- Stiffens one side of a grill half: ties hinge to handle and holds up the heater pan, inside a 0.6 mm steel shell.
- Datum: middle of the plate's rear edge, rim top; right +x, front −y, up +z.
- Shell floor, inside: z −30.4.
- Hinge: M4 screws from below at (128.5, −26) and (128.5, −44).
- Handle: 3.5 mm screws from above, into bosses at (48, −192) and (57, −170).
- Pan: underside z −14.5, M4 screws from above at (128.5, −65) and (28.5, −192).
- Plate stubs at (138.5, −48) and (138.5, −165) end at z −18.3 and need a stop 0.7 mm lower, 40 N each.
- Bending between hinge and handle: up to 3.1 N·m, at y −88.
- Dry, around 100 °C. 120,000 a year, two per grill.

Everything here hangs on threads and stiffness that a 0.6 mm shell lacks. I stamp and bend the frame from 2 mm galvanised DX51D, so one piece does it all.

A flat foot lies on the shell's floor, narrow along the side and widening at the front to reach the handle screws. Its outer edge turns up into a rib at x 138.5, from y −18 to −182. The rib's top at z −19 is the stop under both plate stubs. With about 18 mm of foot it makes an angle 11.4 mm high, some 65 mm³ in bending, so 3.1 N·m gives 3,100/65 = 48 MPa.

Two tabs, 14 mm wide, rise and fold inward under the pan. The four M4 holes are drawn into collars 3.7 mm tall. That gives five threads, where the bare sheet has fewer than three. The handle screws only pass through, in 3.9 mm holes.

The part in OpenSCAD (millimetres):

```openscad
// Right frame.

$fn = 96;
eps = 0.01;

TAPPING_CLEAR = 3.9;
SHELL_T = 0.6;
SHELL_Z = -31;
INSIDE_Z = SHELL_Z + SHELL_T;
PAN_T = 0.5;
PAN_FLOOR = -14;
PAN_UNDER = PAN_FLOOR - PAN_T;
FRAME_T = 2;
FRAME_X = 138.5;  // the middle of the upright rib
FRAME_TOP = -19;
FRAME_REAR = -18;
FRAME_FRONT = -182;
TAB_W = 14;
TAB_STEP = 10;
TAB_END = 7;
COLLAR_H = 1.7;
SCREW_X = FRAME_X - TAB_STEP;
HINGE_SCREWS = [-26, -44];
HANDLE_SCREWS = [[48, -192], [57, -170]];
SIDE_TAB_Y = -65;
FRONT_TAB_X = 38.5;
FRONT_TAB_Y = -192;
ARM_X = FRONT_TAB_X + 2 * FRAME_T;
ARM_REAR = -160;
ARM_FRONT = -202;
FRAME_PLAN = [
    [FRAME_X - 1.5 * FRAME_T, FRAME_FRONT - 4], [62, ARM_FRONT], [ARM_X, ARM_FRONT], [ARM_X, ARM_REAR], [92, ARM_REAR],
    [SCREW_X - TAB_END, -135], [SCREW_X - TAB_END, FRAME_REAR], [FRAME_X - 1.5 * FRAME_T, FRAME_REAR]
];
PAN_SCREWS = [[SCREW_X, SIDE_TAB_Y], [FRONT_TAB_X - TAB_STEP, FRONT_TAB_Y]];
STRIP_CORNER = 1.5;

function unit(v) = v / norm(v);

// Points of the arc with radius r that rounds corner p between a and b
function corner_arc(a, p, b, r) =
    let (
        u = unit(a - p),
        v = unit(b - p),
        half = acos(u * v) / 2,
        centre = p + unit(u + v) * r / sin(half),
        from = p + u * r / tan(half) - centre,
        start = atan2(from.y, from.x),
        sweep = sign(cross(p - a, b - p)) * (180 - 2 * half),
        steps = ceil(abs(sweep) * $fn / 360)
    )
    [for (k = [0:steps]) centre + r * [cos(start + sweep * k / steps), sin(start + sweep * k / steps)]];

// Closed outline through corners [x, y, radius]; radius 0 stays sharp
function rounded(corners) =
    let (n = len(corners), p = [for (c = corners) [c.x, c.y]])
    [for (i = [0:n - 1])
        each corners[i].z > 0
            ? corner_arc(p[(i + n - 1) % n], p[i], p[(i + 1) % n], corners[i].z)
            : [p[i]]];

function left_normal(a, b) = let (d = unit(b - a)) [-d.y, d.x];

// Corners [x, z, radius] of the line at distance d to the left of a square-cornered path
function side(path, d, radius) =
    let (last = len(path) - 1)
    [for (i = [0:last])
        let (
            before = i > 0 ? left_normal(path[i - 1], path[i]) : [0, 0],
            after = i < last ? left_normal(path[i], path[i + 1]) : [0, 0],
            p = path[i] + d * (before + after)
        )
        [p.x, p.y, i > 0 && i < last ? radius - d * cross(before, after) : 0]];

// A strip centred on y, bent along path [x, z] with that inside radius.
module strip(path, y, width, thickness, radius) {
    left = side(path, thickness / 2, radius + thickness / 2);
    right = side(path, -thickness / 2, radius + thickness / 2);
    translate([0, y, 0])
        rotate([90, 0, 0])
            linear_extrude(width, center = true)
                polygon(rounded(concat(left, [for (i = [len(right) - 1:-1:0]) right[i]])));
}

// Corners [x, z] of the middle line of a rib that rises at x, or of a tab that goes on under the pan.
function frame_path(x, tab) =
    let (
        low = INSIDE_Z + FRAME_T / 2,
        high = PAN_UNDER - FRAME_T / 2,
        start = [x < SCREW_X ? x + 2 * FRAME_T + eps : x - 2 * FRAME_T, low]
    )
    tab ? [start, [x, low], [x, high], [x - TAB_STEP - TAB_END, high]]
        : [start, [x, low], [x, FRAME_TOP]];

// Block around a rib or tab, with the two corners of its free end rounded
module free_end(x, y, width, tab) {
    front = y - width / 2;
    rear = y + width / 2;
    if (tab) {
        end = x - TAB_STEP - TAB_END;
        root = x + 3 * FRAME_T;
        translate([0, 0, INSIDE_Z - 1])
            linear_extrude(PAN_UNDER - INSIDE_Z + 2)
                polygon(rounded([[end, front, STRIP_CORNER], [root, front, 0],
                                 [root, rear, 0], [end, rear, STRIP_CORNER]]));
    } else {
        translate([x - 3 * FRAME_T, 0, 0])
            rotate([90, 0, 90])
                linear_extrude(4 * FRAME_T)
                    polygon(rounded([[front, INSIDE_Z - 1, 0], [rear, INSIDE_Z - 1, 0],
                                     [rear, FRAME_TOP, STRIP_CORNER], [front, FRAME_TOP, STRIP_CORNER]]));
    }
}

module plate() {
    translate([0, 0, INSIDE_Z])
        linear_extrude(FRAME_T)
            difference() {
                polygon(rounded([for (p = FRAME_PLAN) [p.x, p.y, p.x < SCREW_X ? STRIP_CORNER : 0]]));
                for (p = HANDLE_SCREWS)
                    translate(p) circle(d = TAPPING_CLEAR);
            }
}

module right_frame() {
    // Extruded collars, tapped M4, as tall as the holes' metal gives
    tall = FRAME_T + COLLAR_H;
    places = concat([for (p = PAN_SCREWS) [p.x, p.y, PAN_UNDER - tall]],
                    [for (y = HINGE_SCREWS) [SCREW_X, y, INSIDE_Z]]);

    difference() {
        union() {
            plate();
            for (s = [[FRAME_X, (FRAME_REAR + FRAME_FRONT) / 2, FRAME_REAR - FRAME_FRONT, false],
                      [FRAME_X, SIDE_TAB_Y, TAB_W, true],
                      [FRONT_TAB_X, FRONT_TAB_Y, TAB_W, true]])
                intersection() {
                    strip(frame_path(s[0], s[3]), s[1], s[2], FRAME_T, FRAME_T);
                    free_end(s[0], s[1], s[2], s[3]);
                }
            for (p = places)
                translate(p) cylinder(h = tall, r = (4 + FRAME_T) / 2);
        }
        for (p = places)
            translate(p - [0, 0, eps]) cylinder(h = tall + 2 * eps, r = 4 / 2);
    }
}

right_frame();
```
